Stainless gas tubes run down a clean-room wall and are clamped to rails. This part lies between each tube and the bolt that holds it.

- Tube: 12.7 mm in diameter. All depths count forward from its axis.
- Behind the tube lies a plastic cushion, which ends 1.5 mm behind the axis. The clamp must close on the tube and never on the cushion.
- In front lies a loose steel pressure plate, 14 mm wide, 24 mm long and 3 mm thick, its back 9 mm from the axis. It must not slide along the tube.
- A steel strap passes round all this. It is 16 mm wide inside, and its inner face is 19.5 mm from the axis.
- An M6 bolt through the strap presses on the plate; it is tightened to 1.5 N m.
- The tube's surface must not be scratched.
- Wiped with alcohol.
- 840 a year.

The bolt presses with about 1.5 / (0.2 × 0.006) = 1,250 N. Spread by the steel plate over 14 × 24 mm, that is 3.7 MPa, which polypropylene bears. It is also soft enough not to mark the tube, and stands alcohol.

The pad is a block 15.6 mm wide and 31 mm long, which leaves 0.2 mm a side in the strap. A 12.7 mm groove fits the tube. The block starts 1.5 mm in front of the tube's axis, so 3 mm stays open to the cushion and all the force goes into the tube. As the groove is then less than a half circle, it also leaves the mould without an undercut.

The pressure plate lies in a recess 25 mm long and 1 mm deep, and the raised ends stop it from sliding. Under it 9 − 6.35 = 2.65 mm of plastic is left.

At 840 a year a small mould pays. The outer sides have 1° of draft and the recess's ends 3°.

CAD program (CadQuery, mm):

```python
"""Large clamp pad. The pressure plate lies between its two raised ends."""

import math
import cadquery as cq

DRAFT = 1  # of mouldings
CUSHION = dict(w=15.6, pad=31, pad_top=10, gap=3, edge=2)
PRESSURE_PLATE = dict(length=24, t=3, z=9, recess=25)
LARGE_TUBE = dict(d=12.7)  # 1/2 x 0.035 inch


def drafted(plane, w, z0, z1, draft=DRAFT):
    """Section of a moulded block, w wide at z0, that narrows toward z1."""
    end = w / 2 - abs(z1 - z0) * math.tan(math.radians(draft))
    return (
        cq.Workplane(plane)
        .polyline([(-w / 2, z0), (w / 2, z0), (end, z1), (-end, z1)])
        .close()
    )


def tube_groove(tube, length):
    return cq.Workplane("XZ").circle(tube["d"] / 2).extrude(length / 2, both=True)


def saddle(length, z0, z1):
    """A moulded block for the large tube, which tapers from z0 to z1."""
    return (
        drafted("YZ", length, z0, z1)
        .extrude(CUSHION["w"], both=True)
        .edges("|X and >Z")
        .fillet(CUSHION["edge"])
        .intersect(drafted("XZ", CUSHION["w"], z0, z1).extrude(length, both=True))
        .cut(tube_groove(LARGE_TUBE, length))
    )


recess = (
    drafted(
        "YZ",
        PRESSURE_PLATE["recess"],
        PRESSURE_PLATE["z"] + PRESSURE_PLATE["t"],
        PRESSURE_PLATE["z"],
        3 * DRAFT,
    )
    .extrude(CUSHION["w"], both=True)
    .edges("|X and <Z")
    .fillet((PRESSURE_PLATE["recess"] - PRESSURE_PLATE["length"]) / 3)
)

pad = saddle(CUSHION["pad"], CUSHION["gap"] / 2, CUSHION["pad_top"]).cut(recess)

result = pad
```
